Each open end of a laser marker's head cover needs something inside it for the end plate's two upper M3 × 6 screws to pull on; a cover has two ends, so 2,000 a year are needed, of one design. The cover is an upturned U of 1.5 mm aluminium 5052, 109 mm wide inside with inner corner radii of 12.5 mm, and the screws pass the 2 mm end plate 50 mm either side of the middle and 11 mm below the cover's inside top, measured along the end. The rear end is upright; the front one leans back 20°, and there the nuts of two push buttons, 20.8 mm across corners and 3 mm thick, lie against the plate 24 mm either side of the middle and 18.3 mm below that same top.

The piece has to offer two threads at the cover's end and leave the push buttons free. It is flat, laser-cut from 3 mm 5052-H32, the cover's own alloy, and is welded inside flush with the end. The M3 threads are cut after welding. 3 mm gives six pitches of thread, and the 6 mm screw passes plate and rib with 1 mm to spare.

Its shape is an arch: a 4.5 mm web under the cover's top and two ears, 12 mm wide, that reach 16 mm down to take the screws. The nuts come up to 18.3 − 10.4 = 7.9 mm below the top, so they clear the web by 3.4 mm. A plain strip 16 mm deep would run into them.

The upper corners have a radius of 13.5 mm. On the leaning end the cover's bend measures 12.5 / cos 20° = 13.3 mm along the slope, so the same rib clears the bend at both ends.

CAD program (build123d, mm):

```python
"""Cover rib. Welded into each end of the cover, for the end plates' upper screws; y = 0 is its top edge."""

from build123d import *

UP = (0, 0, 1)
DOWN = (0, 0, -1)
REAR = (0, 1, 0)
RIGHT = (1, 0, 0)
HIGH = (Align.CENTER, Align.CENTER, Align.MAX)
SIDES = (1, -1)
HEAD_W = 112
HEAD_R = 14
COVER_T = 1.5
END_SCREW_X = 50
END_SCREW_DROP = 11
RIB_T, RIB_H, RIB_WEB, RIB_EAR = 3, 16, 4.5, 12


def place(point, way=UP, across=None):
    """A place whose z points along way."""
    return Plane(origin=point, x_dir=across or (REAR if abs(way[0]) == 1 else RIGHT), z_dir=way).location


def drill(points, face, d, depth):
    """Holes at points on a face that looks along face."""
    with Locations(*[place(p, face) for p in points]):
        Cylinder(d / 2, depth, align=HIGH, mode=Mode.SUBTRACT)


def arch(wide, z0, z1, top_r, low_r=0):
    """A rectangle from z0 to z1 with rounded upper corners, and rounded lower ones if low_r is given."""
    with BuildSketch() as section:
        with Locations((0, z0)):
            Rectangle(wide, z1 - z0, align=(Align.CENTER, Align.MIN))
        fillet(section.vertices().group_by(Axis.Y)[-1], top_r)
        if low_r:
            fillet(section.vertices().group_by(Axis.Y)[0], low_r)
    return section.sketch


wide = HEAD_W - 2 * COVER_T
with BuildPart() as rib:
    extrude(arch(wide, -RIB_H, 0, HEAD_R - 0.5, 1), RIB_T)
    extrude(arch(wide - 2 * RIB_EAR, -RIB_H, -RIB_WEB, 5), RIB_T, mode=Mode.SUBTRACT)
    drill([(s * END_SCREW_X, -END_SCREW_DROP, 0) for s in SIDES], DOWN, 3, RIB_T)

result = rib.part
```
